This layer houses two poles of a 690 V, 20 A cam switch, one on each side (±y) of the shaft, and keeps their arcs apart. We build 50,000 a year, loading from above.

Origin: shaft axis, its underside. The next layer sits at 13 mm. Tie screws of 2.9 mm pass at (12, 29.5) and (-12, -28.5). There the plate below has spigots 5.4 mm wide and 5 mm high, and the layer above has 5.6 mm sockets, 5.3 mm deep.

Inside turn a 6 mm square shaft and a cam 22 mm across and 10.6 mm high. Per pole, a follower 4 mm wide slides along y out to 31 mm, a spring ends at y = 32, and a 28 mm bridge moves between y = 16 and 22. Terminals of 1.5 mm strip stand at y = 12.5 to 14. Their pads, 10.6 mm wide, lie under M4 screws at (±22.5, ±26.5), whose tips reach 4.8 mm below the pads. Under each pad is a tapped collar, 5.5 mm wide and 1.4 mm deep, and at each of these screws the plate below has a 9 mm hole right through. At x = ±10.5 the terminals carry contact rivets, whose tails, 3.5 mm wide, stand out 0.6 mm toward the shaft.

Wires up to 6 mm² enter along x. Fingers must not.

Everything drops in from above, so every pocket opens upward and the tray comes off a straight-pull mould with half a degree of draft. Glass-filled, flame-retardant polyamide insulates and stays stiff next to the arcs.

A round well, 23.1 mm across, holds the cam. On each side lies a cell 30 mm long, where that pole's bridge opens, so walls stand between one pole's arcs and the other's. Slots 4.6 mm wide guide the followers and end in the springs' seats.

Each terminal has its own bay, 11 mm wide. The wire wall is 4 mm thick, with a slot 3.6 mm wide on each side of the screw: enough for a 6 mm² stranded core, too narrow for a finger. The screws' tips are live and pass through the 2 mm floor, so closed cups with 1.3 mm walls cover them.

Two posts carry sockets below and 5 mm spigots above. They locate the layers and sleeve the tie screws in plastic. Their unequal places stop a layer going on reversed.

The model, in build123d:

```python
"""Lower chamber."""

from build123d import *

DRAFT = 0.5
PLAY = 0.2
CUT, OPPOSED = Mode.SUBTRACT, [Rot(Z=0), Rot(Z=180)]
BLOCK_X = 60
BLOCK_Y = 68
RIB = 2
FLOOR = 2
CHAMBER_H = 13
INSIDE, CELL_X, CELL_Y = BLOCK_Y / 2 - RIB, 15, 24
DECK, CORE = (BLOCK_X, BLOCK_Y, 2), (2 * (CELL_X + RIB), BLOCK_Y, 2)
TIES = [(12, 29.5), (-12, -28.5)]
TIE_HOLE = 3.5
BOSS_D = 8
SPIGOT_D = 5.4
SPIGOT_H = 5
SOCKET_ROOM = 0.3
STRIP = 1.5
CAM_R = 11
CONTACT_X = 10.5
TAIL_D = 3.5
TAIL_H = 0.6
LEG_Y = 12.5
BAY = BLOCK_X / 2 - CELL_X - 2 * RIB  # width of the bay round each terminal screw
BAY_BACK, BAY_FRONT = -LEG_Y - STRIP - PLAY, BAY / 2  # from the terminal screw
PAD_X = CELL_X + RIB + BAY / 2
POLE_PITCH = 2 * LEG_Y + STRIP
LOWER_PADS = [side * Pos(Y=POLE_PITCH) for side in OPPOSED]
LOWER_WAYS = (0, 180)
FOLLOWER_T = 4
ENTRY_W, ENTRY_WALL, ENTRY_FLARE = 3.6, 4, 1.2  # a slot each side of the screw passes 6 mm2 but no finger (IEC 60529, IP2X)
CUP_D, CUP_H, CUP_WALL = 8.4, 5, 1.3


def drafted(z0, z1, size, at=((0, 0),), taper=DRAFT, mode=Mode.ADD):
    """Extrudes a circle (d), a rounded rectangle (l, w, r) or a sketch from z0 to z1, narrowing on its way."""
    with BuildPart() as prism:
        with BuildSketch(Plane.XY.offset(z0)):
            if isinstance(size, Sketch):
                add(size)
            elif isinstance(size, tuple):
                RectangleRounded(*size)
            else:
                Circle(size / 2)
        extrude(amount=z1 - z0)
        if taper:
            draft(prism.faces().filter_by(Plane.XY, reverse=True), Plane((0, 0, z0), z_dir=(0, 0, z1 - z0)), taper)
    with Locations(*at):
        add(prism.part, mode=mode)


def bore(z0, z1, size, at=((0, 0),)):
    """Cuts a hole or window with no draft."""
    drafted(z0, z1, size, at, 0, CUT)


def tie_posts(top, spigot, socket=SPIGOT_H):
    """Two posts that sleeve the tie screws: a socket below, a spigot above."""
    drafted(1, top, BOSS_D, TIES)
    if spigot:
        drafted(top, top + spigot, SPIGOT_D, TIES)
    drafted(0, socket + SOCKET_ROOM, SPIGOT_D + PLAY, TIES, mode=CUT)
    drafted(top + spigot, 0, TIE_HOLE, TIES, mode=CUT)


def clamp_places(pads, ways=(0, 0)):
    """The two terminal screws of each pole, with +x the way their wires leave."""
    return [pad * Location((x, 0, 0), way) for pad in pads for x, way in zip((PAD_X, -PAD_X), ways)]


def wire_entry():
    """Two slots toward +x from a terminal screw; the post between them is pointed, to lead a core into its lane."""
    post, face = BAY / 2 - ENTRY_W, BAY / 2 + ENTRY_WALL
    with BuildSketch() as plan:
        Polygon((0, 0), (BAY / 2, 0), (BAY / 2, post), (face - 1.5, post), (face, post - ENTRY_FLARE), (face + 1, post - ENTRY_FLARE), (face + 1, BAY / 2), (0, BAY / 2), align=None)
        mirror(about=Plane.XZ)
    return plan.sketch


def chamber_plan(pads, ways):
    """The core, a pair of bays for each pole, and a thick wall at each wire entry."""
    with BuildSketch() as plan:
        RectangleRounded(*CORE)
        with Locations(*[pad * Pos(Y=(BAY_BACK + BAY_FRONT) / 2) for pad in pads]):
            RectangleRounded(BLOCK_X, BAY_FRONT - BAY_BACK + 2 * RIB, 2)
        with Locations(*[at * Pos(X=BAY / 2) for at in clamp_places(pads, ways)]):
            RectangleRounded(2 * ENTRY_WALL, BAY + 2 * RIB, 1)
    return plan.sketch


pads = LOWER_PADS
ways = LOWER_WAYS

cell, guide, screws = LEG_Y - PLAY, FOLLOWER_T + 3 * PLAY, clamp_places(pads, ways)

def pocket(length, x, y0, y1, places=OPPOSED):
    drafted(CHAMBER_H, FLOOR, (length, y1 - y0, 0.3), [at * Pos(u, (y0 + y1) / 2) for at in places for u in {x, -x}], mode=CUT)

with BuildPart() as tray:
    drafted(0, FLOOR, DECK)
    drafted(0, CHAMBER_H, chamber_plan(pads, ways))
    drafted(0, -CUP_H, CUP_D, screws)  # closed cups under the screws' tips
    drafted(CHAMBER_H, FLOOR, 2 * CAM_R + 1.1, mode=CUT)
    drafted(CHAMBER_H, FLOOR, (2 * CELL_X, 2 * LEG_Y - 5, 0.3), mode=CUT)
    pocket(2 * CELL_X, 0, cell, CELL_Y)  # arc cells
    pocket(guide, 0, 0, INSIDE + 0.05)  # follower guides and spring seats
    for length, way in ((CELL_X - guide / 2 - RIB, -1), (2.8, 1)):  # cored each side of the spring, short of the tie post
        at = Pos(way * (guide / 2 + RIB + length / 2), (INSIDE + CELL_Y + RIB) / 2)
        drafted(CHAMBER_H, FLOOR, (length, INSIDE - CELL_Y - RIB, 0.3), [side * at for side in OPPOSED], mode=CUT)
    pocket(TAIL_D + 1, CONTACT_X, cell - TAIL_H - 0.1, cell + 1)  # way in for the rivets' tails
    pocket(RIB + 2, CELL_X + RIB / 2, BAY_BACK, -cell, pads)  # terminal slots
    pocket(BAY, PAD_X, BAY_BACK, BAY_FRONT, pads)
    drafted(CHAMBER_H, FLOOR + STRIP, wire_entry(), screws, mode=CUT)
    drafted(FLOOR, CUP_WALL - CUP_H, CUP_D - 2 * CUP_WALL, screws, mode=CUT)
    tie_posts(CHAMBER_H, SPIGOT_H)
    bore(0, FLOOR, 9.2)

result = tray.part
```
